Rental depots identify each lifting jack by a plate on its painted iron housing, which must stay in place through years of dust, splashes and wiping. The housing offers a flat recess of 50 x 36 mm, with 3.5 mm corner radii. It is 2 mm deep in the middle and 1.6 mm at its short sides, where the casting's draft lowers the rim. On its long centreline are two holes for 2 mm grooved pins, 42 mm apart, whose round heads are 3.5 mm in diameter. It carries no load. 300 are needed yearly.

Stainless 304 sheet needs no coating that could wear off in cleaning. It is laser cut, which needs no tool for a run of a few hundred.

The plate is 48 x 34 mm, so it has 1 mm all round in the recess and drops in over the casting's paint. Its 2.5 mm corners follow the recess's 3.5 mm at the same gap. At 0.5 mm thick it lies well below the rim, where a passing pallet cannot catch its edge.

The two holes are 2.4 mm for the 2 mm pins, which forgives small errors in the drilled pitch. Their centres lie 3 mm from the short edges, so the pin heads bear fully on the plate.

By a blank plate no depot could tell one jack from another. Maker, type, serial number and rated load are therefore laser engraved on it, one to a line and 0.1 mm deep, so that wiping does not take them off. The characters are 3 mm high at a pitch of 2.4 mm: a line of 15 is 36 mm long, within the 38.5 mm that are free between the pin heads. Four lines, 6 mm from one to the next, take 21 mm of the plate's 34 mm. The serial number differs on every plate, so the text goes to the engraver as a list, and the program draws the blank that all plates share.

The part in CadQuery (millimetres):

```python
"""Nameplate."""

import cadquery as cq

NAMEPLATE_W = 48
NAMEPLATE_H = 34
NAMEPLATE_T = 0.5
PIN_PITCH = 42
SEAT_MARGIN = 1
SEAT_R = 3.5
PIN_D = 2


# the blank; each jack's own text is then laser engraved 0.1 deep in its upper face
plate = (
    cq.Workplane("XY")
    .rect(NAMEPLATE_W, NAMEPLATE_H)
    .extrude(NAMEPLATE_T)
    .edges("|Z")
    .fillet(SEAT_R - SEAT_MARGIN)
)

pin_holes = (
    cq.Workplane("XY")
    .pushPoints([(-PIN_PITCH / 2, 0), (PIN_PITCH / 2, 0)])
    .circle(PIN_D / 2 + 0.2)
    .extrude(NAMEPLATE_T)
)

result = plate.cut(pin_holes)
```
